- Fixed axle of a support roller that carries a rotor's journal. 120 a year.
- Datum: the front face of a steel carriage, 16 thick, with a 22 mm hole.
- In front of it, in this order: a 2 mm spacer, a 6206 bearing (30 × 62 × 16), a 2 mm spacer, a second 6206. The stack ends 36 out.
- The bearings' outer rings turn; the inner rings must be clamped and stand still.
- Free room: 10 in front of the stack, 30 behind the carriage.
- At rest up to 1.3 kN; a knock from a swinging rotor gives an estimated 11 kN, 19 out from the datum.
- The roller is changed with ordinary spanners.

An overhung axle with a knock of 11 kN is a bending problem. At the carriage's face the moment is 11,000 × 19 = 209 N m. On the 22 spigot that gives 200 MPa, which C45 bears without hardening, even before the clamped stack helps.

I turn it from bar and grind the seats. The bearing seat is 29.98, so the rings slide on, and 35.5 long. That is 0.5 short of the stack, so the nut clamps the rings and not the pin's own shoulder. The head is 37 across and touches only the inner ring; two flats of 32 take a spanner.

The spigot ends 3 inside the carriage's back, so the washer seats on the carriage. Then follow an undercut, 13 across and 5 wide, and an M16 thread.

The model, in OpenSCAD:

```openscad
// Roller pin. z = 0 is the head's inner face, where the stack ends.
// The carriage's front face is at z = 36, and z runs on through the carriage.

$fn = 96;
eps = 0.01;

M16_UNDERCUT = [13, 5];
BEARING_6206 = [30, 62, 16];
ROLLER_SPACER = [30.1, 38, 2];
ROLLER_SPIGOT = 22;
ROLLER_HEAD = [37, 4, 32];
ROLLER_HUB_W = 2 * BEARING_6206[2] + ROLLER_SPACER[2];
ROLLER_REACH = ROLLER_HUB_W + ROLLER_SPACER[2];  // from the carriage's face
CARRIAGE_T = 16;
ROLLER_SEAT_L = ROLLER_REACH - 0.5;
ROLLER_PIN_L = ROLLER_REACH + CARRIAGE_T - 3;
ROLLER_THREAD = 24;

head = ROLLER_HEAD[0];
high = ROLLER_HEAD[1];
flats = ROLLER_HEAD[2];
seat = BEARING_6206[0] - 0.02;
spigot = ROLLER_SPIGOT - 0.02;
thread = 16;
lead = 1;    // chamfer at both ends
edge = 0.5;  // chamfer on each shoulder's edge

// The pin's half section, as (radius, z)
module profile() {
    end = ROLLER_PIN_L + ROLLER_THREAD;
    neck_end = ROLLER_PIN_L + M16_UNDERCUT[1];
    polygon([
        [0, -high],
        // head
        [head / 2 - lead, -high],
        [head / 2, -high + lead],
        [head / 2, -edge],
        [head / 2 - edge, 0],
        // bearing seat
        [seat / 2, 0],
        [seat / 2, ROLLER_SEAT_L - edge],
        [seat / 2 - edge, ROLLER_SEAT_L],
        // spigot
        [spigot / 2, ROLLER_SEAT_L],
        [spigot / 2, ROLLER_PIN_L - edge],
        [spigot / 2 - edge, ROLLER_PIN_L],
        // undercut for the thread to run out
        [M16_UNDERCUT[0] / 2, ROLLER_PIN_L],
        [M16_UNDERCUT[0] / 2, neck_end],
        // thread
        [thread / 2, neck_end],
        [thread / 2, end - lead],
        [thread / 2 - lead, end],
        [0, end]
    ]);
}

// its nut clamps inner rings and spacers against the carriage
module pin() {
    difference() {
        rotate_extrude() profile();
        for (s = [-1, 1])  // flats for a spanner
            translate([-head / 2, s > 0 ? flats / 2 : -head / 2 - eps, -high - eps])
                cube([head, (head - flats) / 2 + eps, high - 1 + eps]);
    }
}

pin();
```
